The deck closes the top of a vehicle's chassis under its removable cargo box and holds the upper edges of both side skirts. Datum: 30 mm behind the rear box seats, on the centre line, at the deck's top; x forward, in mm.

- Frame rails, 40 mm wide, lie under it at y ±360. M8 screws go into rivet nuts in them at x 30, 570 and 1120. The deck rests on these nuts' heads, 16 mm across and 1.5 mm high.
- The box stands on 50 mm round seats at x 30 and 1120 on those rails, up to 0.9 kN each. M8 hold-downs pass at x 215 and 1140, y 0.
- The skirts' inner faces are at y ±417. Their M6 screws are at x 37 and 187 (54 down), 375 (46 down), 590 and 1117 (26 down).
- An electrical case's lid, 405 × 649, centred at x 910, must lift out. A cover goes over that opening, with M5 screws 130 fore and aft and 335 to each side of its centre.
- The next deck starts at x 1212.

Rain; 30 a year.

One 2 mm sheet of 5052, laser-cut and folded down at both sides, makes deck and skirt rail together. It can be thin because the box seats stand right over the rivet nuts in the frame rails, so their load goes through the sheet to the nuts' heads as pressure, about 7 N/mm², and doesn't bend it.

It is 834 mm wide over the flanges, so they lie against the skirts' inner faces. They reach 67 mm down, which leaves about 9 mm of metal below the lowest screws. Their 8.7 mm holes take M6 clinch nuts, since nobody can hold a nut behind a fitted skirt.

The opening is 410 × 652 mm, 2.5 and 1.5 mm clear of the lid on each side. Hands reach past its edges to lift out the lid, and edges left sharp from the laser could cut them, so the opening has a 0.3 mm chamfer all round, above and below. M5 clinch nuts along its edges take the cover. The sheet is 1,210 mm long and stops 2 mm short of the next deck.

The model, in OpenSCAD:

```openscad
// Rear deck. Its top face is at z = 0. Its rear edge, where the brief's x starts, is at x = -860.

$fn = 96;

DECK_Z = 582;  // top of the decks and of the skirts
SIDE = 430;
TAIL = -895;
SHELL = 3;
DISH_DEPTH = 10;
REAR_SCREWS = [[-823, 528], [-673, 528], [-485, 536], [-270, 556], [257, 556]];
BOX_BACK = -930;
BOX_FRONT = 350;
BOX_X = (BOX_BACK + BOX_FRONT) / 2;
CLEAR_8 = 9;
CLINCH_HOLE_5 = 6.4;
CLINCH_HOLE_6 = 8.7;
SHEET = 2;
DEBURR = 0.3;  // chamfer on the cut edges that a hand meets
RAIL_Y = 360;
BAY_X = [-180, 280];
BAY_MID = 50;
SEAT_X = [-830, 260];
SERVICE_OPENING = [410, 652];
SERVICE_OPENING_R = 8;
SERVICE_SCREW = [130, 335];
REAR_DAMPER_X = -645;
LATCH_X = [REAR_DAMPER_X, BAY_X[1]];

REAR_DECK_Y = SIDE - DISH_DEPTH - SHELL;
DECK_FLANGE = 67;

eps = 0.01;

// Upright section, y to each side of the middle, with its top corners rounded.
module arch(y, bottom, top, r) {
    hull() {
        for (way = [-1, 1])
            translate([way * (y - r), top - r])
                circle(r);
        translate([-y, bottom])
            square([2 * y, 1]);
    }
}

// Section of bent sheet; the inner radius is one thickness.
module deck_section(y) {
    difference() {
        arch(y, -DECK_FLANGE, 0, 2 * SHEET);
        arch(y - SHEET, -DECK_FLANGE - 1, -SHEET, SHEET);
    }
}

// Holes down through the top sheet.
module holes(d, spots) {
    for (p = spots)
        translate([p[0], p[1], -SHEET - 1])
            cylinder(d = d, h = SHEET + 2);
}

// Block of the service opening's size, its corner radius going from r1 to r2.
module window(h, r1, r2) {
    hull()
        for (a = [-1, 1], b = [-1, 1])
            translate([a * (SERVICE_OPENING[0] / 2 - SERVICE_OPENING_R),
                       b * (SERVICE_OPENING[1] / 2 - SERVICE_OPENING_R), 0])
                cylinder(r1 = r1, r2 = r2, h = h);
}

module service_opening() {
    r = SERVICE_OPENING_R;
    flare = DEBURR + eps;

    translate([0, 0, -SHEET - eps])
        window(SHEET + 2 * eps, r, r);
    // the opening's edges, above and below
    translate([0, 0, -DEBURR])
        window(flare, r, r + flare);
    translate([0, 0, -SHEET - eps])
        window(flare, r + flare, r);
}

difference() {
    translate([TAIL + 35, 0, 0])
        rotate([90, 0, 90])
            linear_extrude(BOX_FRONT - TAIL - 35)
                deck_section(REAR_DECK_Y);

    holes(CLEAR_8, [for (x = [SEAT_X[0], SEAT_X[1], BOX_X], way = [1, -1]) [x, way * RAIL_Y]]);
    holes(CLEAR_8, [for (x = LATCH_X) [x, 0]]);

    for (s = REAR_SCREWS)
        translate([s[0], 0, s[1] - DECK_Z])
            rotate([90, 0, 0])
                cylinder(d = CLINCH_HOLE_6, h = 2 * REAR_DECK_Y + 2, center = true);

    translate([BAY_MID, 0, 0])
        service_opening();

    holes(CLINCH_HOLE_5, [for (a = [-1, 1], b = [-1, 1])
        [BAY_MID + a * SERVICE_SCREW[0], b * SERVICE_SCREW[1]]]);
}
```
